Rinse water and soil leave a robot's wash trough through a hose below the deck. Your part connects the two.

Measure downwards from the top of the trough's base, an acrylic plate 5 mm thick with a 16 mm hole. A 12 mm outlet in the trough sits right above it. The base lies on a 12 mm acrylic deck, whose hole we can cut to suit you. The hose has a 16 mm bore and should push on from below, and stay on.

Flow is 1.5 l/min at most, with sand in it. Someone will catch the hose now and then: count on 30 N, sideways or down. The joint to the trough must never leak onto the deck. We build 20 robots a year.

A leak-free joint to an acrylic plate suggests cement, so the spigot is clear acrylic too, turned from rod with the hose's end first.

Its top 5 mm is 15.9 mm across and is glued into the base's hole. Below it a 22 mm collar is glued against the base's underside, adding a ring of joint. The collar runs on through the deck, whose hole can close round it with 0.3 mm to spare; the deck then catches it only if the joint gives way. Until then the joint carries the whole of a sideways tug, as the collar moves far less than 0.3 mm: 30 N at the tip, 35 mm below the base, puts 30 × 35 / 753 mm³ = 1.4 MPa on the glued ring, 22 mm outside and 16 mm inside, which is little for cemented acrylic.

The 12 mm bore continues the outlet without a step where sand could lodge. At full flow water moves at 25 ml/s / 113 mm² = 0.22 m/s.

The last 18 mm takes the hose: 16 mm across, with a 17.2 mm barb and a tapered tip. The hose has no grip on the plain 16 mm, and the barb alone can't be relied on to hold 30 N downwards, so a hose clip must go on between collar and barb, where 12 mm is free. A 30 N side pull at the tip stresses the tube to 30 × 18 / 275 mm³ = 2 MPa. Overall length is 40 mm.

CAD program (build123d, mm):

```python
"""Drain spigot, drawn upside down: z = 0 is the top of the trough's base, and z runs down to the hose."""

from build123d import *

TROUGH_BASE = 5
DRAIN_D = 16
DRAIN_BORE = 12
SPIGOT_L = 40
SPIGOT_HOSE = 18
SPIGOT_COLLAR = 3
GLUE_PLAY = 0.1
BARB_L, BARB_RISE = 6, 0.6


def turned(*outline):
    """The half section of a round piece, as (radius, z)."""
    with BuildSketch(Plane.XZ) as section:
        with BuildLine():
            Polyline(*outline, close=True)
        make_face()
    return section.sketch


def spigot_outline(d, seat):
    """Glued end, a collar that is glued under the base and passes through the deck, and the hose's end with its barb."""
    r, tail, barb = d / 2, SPIGOT_L - SPIGOT_HOSE, SPIGOT_L - BARB_L
    return [(r - GLUE_PLAY / 2, 0), (r - GLUE_PLAY / 2, seat), (r + SPIGOT_COLLAR, seat), (r + SPIGOT_COLLAR, tail), (r, tail), (r, barb), (r + BARB_RISE, barb), (r + BARB_RISE, barb + 0.5), (r - 0.3, SPIGOT_L)]


d = DRAIN_D
bore = DRAIN_BORE
seat = TROUGH_BASE

with BuildPart() as tube:
    revolve(turned((bore / 2, 0), *spigot_outline(d, seat), (bore / 2, SPIGOT_L)), Axis.Z)

result = tube.part
```
